A small motor sits on a sliding steel plate, and pushing that plate sideways tightens its toothed belt. The fitter needs a fine, one-handed way to push it and hold it while he locks two other screws.

- Body floor (datum): an M3 thread, 4 mm deep, square to the floor.
- Plate: its straight end lies 3.0 mm from the thread's axis at mid-setting, and its upper face 1.25 mm above the floor.
- Adjustment: at least 0.4 mm either way from there.
- Force: the belt pulls back with 8 N.
- Access is from above only, between two belt runs 9.7 mm apart. The belt's lower edge is 5.5 mm above the floor.
- It stays in the product, indoors, and must adjust freely either way.
- Yearly number: 1,500.

An eccentric head on a threaded stud does the job in one piece. The head is 6 mm in diameter and 0.5 mm off the stud's axis, so its edge moves from 2.5 to 3.5 mm and covers the 0.4 mm asked for each way.

Stainless 303 needs no plating. Stud and thread are turned on the bar, then the head is turned with the stud held off centre. A 2 mm hexagon socket, 1.8 mm deep, is broached for a key that passes between the belt runs.

The head is set 0.3 mm above the floor. Half a turn of M3 thread lowers it by 0.25 mm, so it never jams. It still overlaps the plate's edge by 0.95 mm, ample for 8 N. At 3 mm high it ends 2.2 mm below the belt. The stud is 3.5 mm long, with a 0.9 mm neck under the head.

The part in CadQuery (millimetres):

```python
"""Tension cam. The head stands on z = 0, which lies 0.3 mm above the body's floor, and off the stud's axis toward +x."""

import math

import cadquery as cq

CAM_TAP = (3, 4, 4.8)
CAM_D, CAM_H, CAM_THROW, CAM_KEY, CAM_KEY_DEPTH = 6, 3, 0.5, 2, 1.8  # an eccentric head pushes the plate outward and tightens the belt
CAM_STUD_L = 3.5
CAM_NECK_D = 2.3
CAM_NECK_L = 0.9


def turned(outline):
    """A solid of revolution about z, from (diameter, z) points."""
    return (
        cq.Workplane("XZ")
        .polyline([(d / 2, z) for d, z in outline])
        .close()
        .revolve(360, (0, 0, 0), (0, 1, 0))
    )


def shank(d, length):
    return [(d, -length + 0.12 * d), (0.76 * d, -length), (0, -length)]


stud = turned([(0, 0), (CAM_NECK_D, 0), (CAM_NECK_D, -CAM_NECK_L), (CAM_TAP[0], -CAM_NECK_L)] + shank(CAM_TAP[0], CAM_STUD_L))

cam = (
    cq.Workplane("XY", origin=(CAM_THROW, 0, 0))
    .circle(CAM_D / 2)
    .extrude(CAM_H)
    .faces(">Z")
    .workplane()
    .polygon(6, CAM_KEY / math.cos(math.pi / 6))
    .cutBlind(-CAM_KEY_DEPTH)
    .union(stud)
)

result = cam
```
